This part seals the bolted steel lid of a crawler's dry body, which holds hydraulic valves and electronics and works under 10 m of water. Taken from the middle of the bolt pattern, the body's opening is 512 mm long and 487 mm wide with 20 mm corners, and the lid reaches 297 mm back, 294 mm forward and 278 mm to each side. There are 24 M8 bolts in blind threads, seven along each edge, spaced 92 mm lengthwise and 88 mm across. The frame under the lid is welded and ground, so it can be a few tenths of a millimetre out of flat. Oil may lie on the inside. We need 60 a year plus spares.

A cord in a groove would need the welded frame to be milled, so I use a flat gasket that covers the whole land. Nitrile stands both the water and the oil. At 3 mm thick it has enough depth to follow a frame that is a few tenths out of flat; I plan to squeeze it by about 0.6 mm.

The outline follows the lid with 6 mm corners, and the inside follows the opening. Water can creep down the bolts, so what counts is the strip between the 9 mm bolt holes and the opening: at least 15.5 mm all round, without a break. The land outside the holes keeps the lid from tipping over the bolts.

It is one piece, with no joints to leak at the corners. At 60 a year it is cut from sheet by laser, which needs no die.

CAD program (OpenSCAD, mm):

```openscad
// Lid gasket. x points forward, and x = 0 lies 38 mm behind the middle of the bolt pattern.

$fn = 96;

CLEAR_M8 = 9;
SHOULDER_Z = 464;
REAR_X = -246;
REAR_T = 16;
FRONT_X = 346;
FRONT_LEAN = 20;
DECK_Z = 500;
DECK_HALF = 279.4;
DECK_W = 36;
GASKET_T = 3;
LID_MID = 38;
LID_PITCH_X = 92;
LID_PITCH_Y = 88;
LID_BOLTS = [
    for (i = [-3:3], j = [-3:3])
        if (max(abs(i), abs(j)) == 3)
            [LID_MID + i * LID_PITCH_X, j * LID_PITCH_Y]
];

function front_x(z) = FRONT_X + (SHOULDER_Z - z) * tan(FRONT_LEAN);

// A rectangle between two opposite corners, rounded by r.
module outline(low, high, r) {
    offset(r) offset(delta = -r)
        translate(low) square(high - low);
}

module deck_opening() {
    corner = [3 * LID_PITCH_X - 20, DECK_HALF - DECK_W];
    translate([LID_MID, 0]) outline(-corner, corner, 20);
}

module lid_outline() {
    rear = REAR_X - REAR_T + 3;
    front = front_x(DECK_Z) - 1;
    outline([rear, -DECK_HALF + 1], [front, DECK_HALF - 1], 6);
}

module gasket() {
    linear_extrude(GASKET_T)
        difference() {
            lid_outline();
            deck_opening();
            for (p = LID_BOLTS)
                translate(p) circle(d = CLEAR_M8);
        }
}

gasket();
```
